Ten times a year, a robot joint's motor housing needs a base that shuts the stator in, carries the rear bearing's 40 mm bush (42 mm flange, 10 N down) and rests on the robot's link. From the link's face, the housing's 72 mm seam lies at 4 mm and the 60 mm stator's foot at 7 mm, with eight housing keys, 2.1 mm wide, reaching in to radius 29.4 every 45° from 0°; M2 screws come down on radius 33.25 at 0°, 90°, 180° and 270°, 3.5 mm steel spacers stand midway between them, and two 3 mm dowels on radius 33 at 160° and 345° carry 76 N each through to the link. A 56 mm encoder cover with a 1.8 mm wall and 0.6 mm tongue closes it from below, with M2 screws on radius 23.5 at 2.5°, 132.5°, 212.5° and 282.5°; nine 0.8 mm wires leave above the link at 67.5°, and two thermistor wires at the seam over them.

The base is printed in ASA on its underside, spigot up. The bush's seat and the dowel holes decide where the rotor runs, so they print undersize and are cut together in one set-up: the seat to 40.04 mm for bonding, the dowel holes to 2.97 mm for a press fit.

The plate is 4 mm thick. Its spigot, 59.6 mm outside with a 1.6 mm wall, rises 2.8 mm and stops 0.2 mm short of the stator, so the seam closes before the stator is squeezed. Notches of 2.7 mm clear the housing's keys.

Screws won't hold in printed threads for long, so 3 mm holes take M2 inserts. The spacers stand in 3.7 mm through holes and keep the link's clamp off the plastic. A groove 0.8 mm deep centres the cover. The wires lie side by side in a channel 10 mm wide and 1.2 mm deep; the tongue leaves them 0.6 mm there, which grips them.

The part in FreeCAD (millimetres):

```python
"""Base. Closes the housing and shuts the stator in. The bush's seat and the dowel holes are cut in one set-up."""

import math
import FreeCAD as App
import Part
from FreeCAD import Vector

DOWEL_D = 3
SPACER_D = 3.5
M2_INSERT = (3, 3)
LEAD_IN, PRINT_PLAY, CUT_PLAY = 0.3, 0.2, 0.02  # play a side, on faces as printed and on those that are cut afterwards
BODY_D = 72
EDGE = 0.5
BASE_Z = 6  # the encoder cover's height
SEAM_Z = 10
WINDOWS = 8
PITCH = 360 / WINDOWS
RIM_R = 66.5 / 2
KEY_W = 2.1
DOWEL_R = 33
DOWELS_AT = (160, 345)
CABLE_AT = 67.5  # the sensors' wires leave on this side
STATOR_D = 60
NTC_NOTCH = (2, 0.9)  # for the thermistor's wires: width, and height in the housing; here the notch is as high as the spigot
SPIGOT_D, SPIGOT_BORE, SPIGOT_H = STATOR_D - 2 * PRINT_PLAY, 56.4, 2.8
BUSH_D = 40
BUSH_SEAT_D = BUSH_D + 2 * CUT_PLAY
DOWEL_SEAT_D = DOWEL_D - 0.03
CHANNEL_W, CHANNEL_H, CHANNEL_R = 10, 1.2, 21.4  # in the base's underside, for the encoder wires
ENCODER_TURN = CABLE_AT - 90
COVER_D = 56
COVER_WALL = 1.8
COVER_TONGUE = 0.6
COVER_SCREW_R = 23.5
COVER_SCREWS_AT = (25, 155, 235, 305)

AXIS = Vector(0, 0, 1)


def polar(r, angle, z=0):
    return Vector(r * math.cos(math.radians(angle)), r * math.sin(math.radians(angle)), z)


def half_section(*points):
    """A turned piece's half section, from (diameter, height) corners."""
    corners = [Vector(d / 2, 0, z) for d, z in points]
    return Part.Face(Part.makePolygon(corners + corners[:1]))


def notch(width, angle):
    """A cutter through the spigot's wall."""
    length = STATOR_D - SPIGOT_BORE + 1
    box = Part.makeBox(length, width, spigot - seam, Vector((STATOR_D - length) / 2, -width / 2, seam))
    return box.rotated(Vector(), AXIS, angle)


seam = SEAM_Z - BASE_Z
spigot = seam + SPIGOT_H
base = half_section(
    (BUSH_SEAT_D, 0), (BODY_D - 2 * EDGE, 0), (BODY_D, EDGE), (BODY_D, seam), (SPIGOT_D, seam),
    (SPIGOT_D, spigot - LEAD_IN), (SPIGOT_D - 2 * LEAD_IN, spigot), (SPIGOT_BORE, spigot), (SPIGOT_BORE, seam),
    (BUSH_SEAT_D + 2 * LEAD_IN, seam), (BUSH_SEAT_D, seam - LEAD_IN)).revolve(Vector(), AXIS, 360)

# Notches for the housing's keys and the thermistor's wires
cuts = [notch(KEY_W + 2 * LEAD_IN, i * PITCH) for i in range(WINDOWS)]
cuts.append(notch(NTC_NOTCH[0], CABLE_AT))
base = base.cut(cuts)

# Groove that centres the encoder cover
groove_h = COVER_TONGUE + PRINT_PLAY
groove = Part.makeCylinder(COVER_D / 2 + 0.1, groove_h).cut(
    Part.makeCylinder(COVER_D / 2 - COVER_WALL - PRINT_PLAY, groove_h))
base = base.cut(groove)

# Channel that takes the encoder wires out above the fixed link's face
channel = Part.makeBox(BODY_D / 2, CHANNEL_W, CHANNEL_H, Vector(CHANNEL_R, -CHANNEL_W / 2, 0))
base = base.cut(channel.rotated(Vector(), AXIS, CABLE_AT))

# Inserts for the housing and cover screws, the mounting spacers and the dowels
holes = [Part.makeCylinder(M2_INSERT[0] / 2, spigot, polar(RIM_R, i * 90)) for i in range(4)]
holes += [Part.makeCylinder(M2_INSERT[0] / 2, spigot, polar(COVER_SCREW_R, ENCODER_TURN + angle))
          for angle in COVER_SCREWS_AT]
holes += [Part.makeCylinder((SPACER_D + PRINT_PLAY) / 2, spigot, polar(RIM_R, PITCH + i * 90)) for i in range(4)]
sink_r = DOWEL_D / 2 + LEAD_IN
for angle in DOWELS_AT:
    hole = Part.makeCylinder(DOWEL_SEAT_D / 2, spigot, polar(DOWEL_R, angle))
    sink = Part.makeCone(sink_r, 0, sink_r, polar(DOWEL_R, angle, seam), Vector(0, 0, -1))
    holes.append(hole.fuse(sink))
base = base.cut(holes)

result = base.removeSplitter()
Part.show(result)
```
